This piece guides the toothed column of a jack stand and carries the pivot of the pawl that holds it. Heights are from the floor, distances from the column's axis, positive toward the teeth. The column is an unmachined painted casting, 36 mm deep (teeth at +18) and 25.4 mm thick; it needs 0.9 mm of play a side, and its shoulders land at 260 mm. The pivot is a 12.7 mm shaft at +38.3 mm, 197 mm up, through a pawl 25 mm wide that swings in from the tooth side.

At the rated 13.35 kN the pawl pushes the shaft down and outward with 18.9 kN at 45 degrees, and the column backward with 13.35 kN. A welded base with its top at 177 mm holds the piece. Two more pieces are welded into it on the tooth side: a bridge, 238 to 260 mm up with its face at +18.9 mm, which guides the tooth tips, and a sloping cover over the pawl. A 5 mm pin across the column's foot must be stopped when its top reaches 212 mm; there the column has side recesses 7.7 mm deep, from −12 to +6 mm. Yearly need: 40,000.

The pawl needs an open side and the shaft needs two supports, so one plate bent to a U does both jobs. It is 4.76 mm S355, made in a progressive die. The back wall takes the column's thrust, and the cheeks take the shaft in double shear: 9,400/(12.7 × 4.76) = 156 MPa in bearing.

The cheeks stand 27.2 mm apart. They widen downward at 22 degrees to reach the pivot, leaving at least 10.9 mm of metal round the 13.1 mm holes. That bore is a running fit on the shaft with both parts coated. Below the cheeks a narrower skirt stands 6 mm inside the base, where it is welded.

The stop for the pin costs no extra piece. A tab 8 mm wide is lanced from one cheek and bent in at 45 degrees. It reaches 6 mm into the channel, so it runs in the column's recess, and its end meets the pin at 212 mm. The bends have an inside radius of one thickness, which this cold-forming grade takes.

The model, in FreeCAD:

```python
"""Collar. z is up from the floor and +x is toward the teeth, but the column's axis lies at x = -5.84 (COLUMN_X). The rear cheek is the one at +y."""

import FreeCAD as App
import Part
from FreeCAD import Vector
from math import cos, radians, sin, tan

K = 0.43  # neutral fibre of the bends, for inside radii of one to three thicknesses
SHANK_W, COLUMN_T = 36, 25.4
PLAY = 0.9  # a side
THROAT = COLUMN_T + 2 * PLAY
COLLAR_T, COLLAR_R = 4.76, 4.8
COLLAR_W = THROAT + 2 * COLLAR_T
COLLAR_BACK, COLLAR_TOP = -29.5, 260
CHEEK_TOP_X, CHEEK_X, CHEEK_SLOPE, CHEEK_BOTTOM, CHEEK_R = 27, 51, 22, 179.5, 5
SKIRT_X, SKIRT_BOTTOM, SKIRT_R = 22, 171, 2.5  # the part that stands inside the base
PIVOT_X, PIVOT_Z, PIVOT_HOLE = 32.5, 197, 13.1  # 33/64 inch: a running fit on the half-inch rod, with both coats
TAB_W, TAB_L, TAB_BEND, TAB_OFFSET = 8, 6.5, 45, 1  # lanced from the rear cheek into the column's recess; it stops the keeper pin
COLUMN_X = COLLAR_BACK + COLLAR_T + PLAY + SHANK_W / 2
TAB_X = COLUMN_X - TAB_OFFSET
COLUMN_Z, CLICKS = 66, 3  # height of its foot; teeth above its lowest locked height
PITCH = 17.5
NOTCHES = 11
KEEPER_Z = 14
KEEPER_D = 5
TOP_LOCK = (NOTCHES - 1 - CLICKS) * PITCH
OVERRUN = 7  # past the last notch, so that the pawl drops in whatever the castings' scatter
HIGHEST = TOP_LOCK + OVERRUN
KEEPER_STOP = COLUMN_Z + KEEPER_Z + HIGHEST + KEEPER_D / 2
TAB_ROOT = KEEPER_STOP + (COLLAR_R + COLLAR_T) * sin(radians(TAB_BEND)) + TAB_L * cos(radians(TAB_BEND))
TAB_BLANK = radians(TAB_BEND) * (COLLAR_R + K * COLLAR_T) + TAB_L
CHEEK_KNEE = COLLAR_TOP - (CHEEK_X - CHEEK_TOP_X) / tan(radians(CHEEK_SLOPE))
CHEEK_EDGE = [(SKIRT_X, SKIRT_BOTTOM, SKIRT_R), (SKIRT_X, CHEEK_BOTTOM, SKIRT_R), (CHEEK_X, CHEEK_BOTTOM, CHEEK_R),
              (CHEEK_X, CHEEK_KNEE, CHEEK_R), (CHEEK_TOP_X, COLLAR_TOP, CHEEK_R)]


def bar(back, width, radius):
    """A bar from back to the cheeks' front, with its two back edges rounded."""
    box = Part.makeBox(CHEEK_X - back, width, COLLAR_TOP - SKIRT_BOTTOM, Vector(back, -width / 2, SKIRT_BOTTOM))
    edges = [e for e in box.Edges if abs(e.CenterOfMass.x - back) < 1e-6 and abs(e.CenterOfMass.y) > 1e-6]
    return box.makeFillet(radius, edges)


# the bent U, open toward +x
collar = bar(COLLAR_BACK, COLLAR_W, COLLAR_R + COLLAR_T).cut(bar(COLLAR_BACK + COLLAR_T, THROAT, COLLAR_R))

# the outline of the cheeks
corners = [(COLLAR_BACK, SKIRT_BOTTOM), *[(x, z) for x, z, r in CHEEK_EDGE], (COLLAR_BACK, COLLAR_TOP)]
points = [Vector(x, -COLLAR_W, z) for x, z in corners]
outline = Part.Face(Part.makePolygon(points + points[:1])).extrude(Vector(0, 2 * COLLAR_W, 0))
for x, z, r in CHEEK_EDGE:
    corner = min(outline.Edges, key=lambda e: e.CenterOfMass.distanceToPoint(Vector(x, 0, z)))
    outline = outline.makeFillet(r, [corner])
collar = collar.common(outline)

# the pivot hole, through both cheeks
pivot = Part.makeCylinder(PIVOT_HOLE / 2, 2 * COLLAR_W, Vector(PIVOT_X, -COLLAR_W, PIVOT_Z), Vector(0, 1, 0))
collar = collar.cut(pivot)

# the window that the tab is lanced from
window = Part.makeBox(TAB_W, COLLAR_T, TAB_BLANK, Vector(TAB_X - TAB_W / 2, THROAT / 2, TAB_ROOT - TAB_BLANK))
collar = collar.cut(window)

# the tab: its bend, then its straight end
root = Part.makePlane(TAB_W, COLLAR_T, Vector(TAB_X - TAB_W / 2, THROAT / 2, TAB_ROOT))
BEND_Y = THROAT / 2 - COLLAR_R
bend_centre = Vector(TAB_X, BEND_Y, TAB_ROOT)
bend = root.revolve(bend_centre, Vector(-1, 0, 0), TAB_BEND)
tab = root.extrude(Vector(0, 0, -TAB_L))
tab.rotate(bend_centre, Vector(-1, 0, 0), TAB_BEND)

result = collar.fuse(bend).fuse(tab).removeSplitter()
Part.show(result)
```
